We need a ring that holds a silicone diaphragm, 157 mm in diameter and 2 mm thick, up into the port ring of a cart's deck. All heights are from the deck's surface, on the port's axis.

The port ring has a 158 mm seat that ends at a shoulder at z = +1. Its lower face is at z = -9 and its outside is 176 mm in diameter. In that face are four 2.3 mm pilot holes, 8.5 mm deep, on a 167 mm circle at 45°, 135° and so on, for 2.9 × 9.5 mm tapping screws. The three pieces are joined on the bench and then dropped together through a 177 mm hole. An ash bin 146 mm in diameter stands in the middle and reaches up to the diaphragm. The diaphragm should be squeezed evenly, whoever tightens the screws. 100 a year.

Even squeeze must come from the ring's height and not from the screws. So the ring has an L section: a flange that pulls up flat against the port ring's lower face, and a sleeve that rises into the seat. The sleeve ends at z = -0.6, 1.6 mm under the shoulder, and squeezes the 2 mm silicone by 0.4 mm at the screws.

To keep the squeeze even between the screws too, there are twelve of them on the 167 mm circle, every 30° from 15°. Four would miss it. Silicone of 1.7 MPa, squeezed by a fifth under a 3.25 mm wide land, pushes back with 1.1 N/mm. Over the 125 mm from one of four screws to the next, a PA12 section of 780 mm⁴ and 1700 MPa would bow 1.1 × 125⁴ / (384 × 1700 × 780) = 0.5 mm, more than the whole squeeze, so well under half of the 0.4 mm would be left midway. A third of the span cuts the bending 81-fold, to under 0.01 mm, and with the ring's twist the loss stays under 0.1 mm. Four of the holes meet the port ring's pilot holes. Its designer is asked for eight more of the same diameter and depth, two in each gap, 30° apart.

The sleeve is 157.5 mm outside, 0.25 mm clear of the seat all round. Its 150 mm bore clears the bin by 2 mm. The flange is 176 mm across, so it follows the port ring through the deck's hole. At 3 mm thick it leaves 6.5 mm of each screw in the pilot hole. The screws pass through 3.2 mm holes.

It is printed from PA12 powder: a light load, an easy shape, and no mould to pay for at 100 a year.

The part in CadQuery (millimetres):

```python
"""Clamp ring."""

import cadquery as cq

PORT_BORE = 146
PORT_SPIGOT = 176
PORT_DEPTH = 9
CLAMP_RING_T = 3
DIAPHRAGM_D = 157
DIAPHRAGM_T = 2
PORT_HOLES = 12  # with only four, the ring would bow and lose its squeeze between them

low, top = -PORT_DEPTH - CLAMP_RING_T, 1.4 - DIAPHRAGM_T

result = (
    cq.Workplane("XY", origin=(0, 0, low))
    .circle(PORT_SPIGOT / 2)
    .extrude(CLAMP_RING_T)
    .faces(">Z")
    .workplane()
    .circle((DIAPHRAGM_D + 0.5) / 2)
    .extrude(top + PORT_DEPTH)
    .faces(">Z")
    .edges()
    .chamfer(0.5)
    .faces(">Z")
    .workplane()
    .hole(PORT_BORE + 4)
    .faces(">Z")
    .workplane()
    .polarArray(167 / 2, 15, 360, PORT_HOLES)
    .hole(3.2)
)
```
